An air cylinder holds a strong closing spring. When the cylinder is unscrewed for service, the spring must stay captive on the piston's nut. This part makes the link. Distances run down from the inside of the cylinder's closed end.

- Cylinder pocket: 27 mm in diameter.
- Spring: 25 mm outside, 20 mm inside; its upper end must bear within 2 mm of the closed end. It pushes with 175 N shut and 210 N open.
- Nut: a 10 mm sleeve with a 13 mm collar. The collar's underside is at 17.0 mm with the valve shut, and a hexagon 10 mm across flats stands on top. The nut rises 10 mm in use and must never touch this part then.
- Once the cylinder has lifted 2 mm, the collar must hold the spring, at 168 N.
- A socket spanner up to 15 mm wide must reach the hexagon.
- 140 °C, when the valve is baked; 300 a year.

The link has to hang from the spring's top and reach down under the nut's collar, which makes it a brimmed cup. It is turned from 6061 bar and anodised.

The brim, 26.6 mm wide and 1.5 mm thick, lies between spring and cylinder end. The cup is 21 mm deep with a 2 mm floor, whose upper face is at 19 mm. That leaves the required 2 mm under the collar. In use the nut only rises away from the floor.

An 11 mm hole in the floor passes the 10 mm sleeve but not the 13 mm collar. They overlap on 38 mm², so 168 N presses with 4.5 MPa. Once the cylinder is off, the brim carries the spring alone: 168 N at 2.25 mm from the wall bends it to about 18 MPa.

The cup is 18 mm outside, 1 mm clear of the spring all round, and 15.5 mm inside for the socket spanner.

The part in FreeCAD (millimetres):

```python
"""Spring guide, brim up. z runs up from the cup's underside; the cylinder's closed end is at z = 21."""

import FreeCAD as App
import Part
from FreeCAD import Vector

EDGE = 0.3  # broken edges
GUIDE_D, GUIDE_BORE, GUIDE_H, GUIDE_HOLE, GUIDE_FLOOR, BRIM_D, BRIM_T = 18, 15.5, 21, 11, 2, 26.6, 1.5


def disc(d, z, height):
    """A round boss or bore on the piece's axis, from z upward."""
    return Part.makeCylinder(d / 2, height, Vector(0, 0, z))


def rims(piece, *places):
    """The round edges about the piece's axis at each (diameter, z)."""
    return [e for e in piece.Edges if isinstance(e.Curve, Part.Circle) for d, z in places
            if abs(2 * e.Curve.Radius - d) < 1e-3 and (e.Curve.Center - Vector(0, 0, z)).Length < 1e-3]


guide = disc(GUIDE_D, 0, GUIDE_H)
guide = guide.fuse(disc(BRIM_D, GUIDE_H - BRIM_T, BRIM_T))
guide = guide.cut(disc(GUIDE_HOLE, 0, GUIDE_H))
guide = guide.cut(disc(GUIDE_BORE, GUIDE_FLOOR, GUIDE_H))  # room for a socket on the nut
guide = guide.removeSplitter()
guide = guide.makeChamfer(EDGE, rims(guide, (GUIDE_D, 0), (BRIM_D, GUIDE_H)))

result = guide
Part.show(result)
```
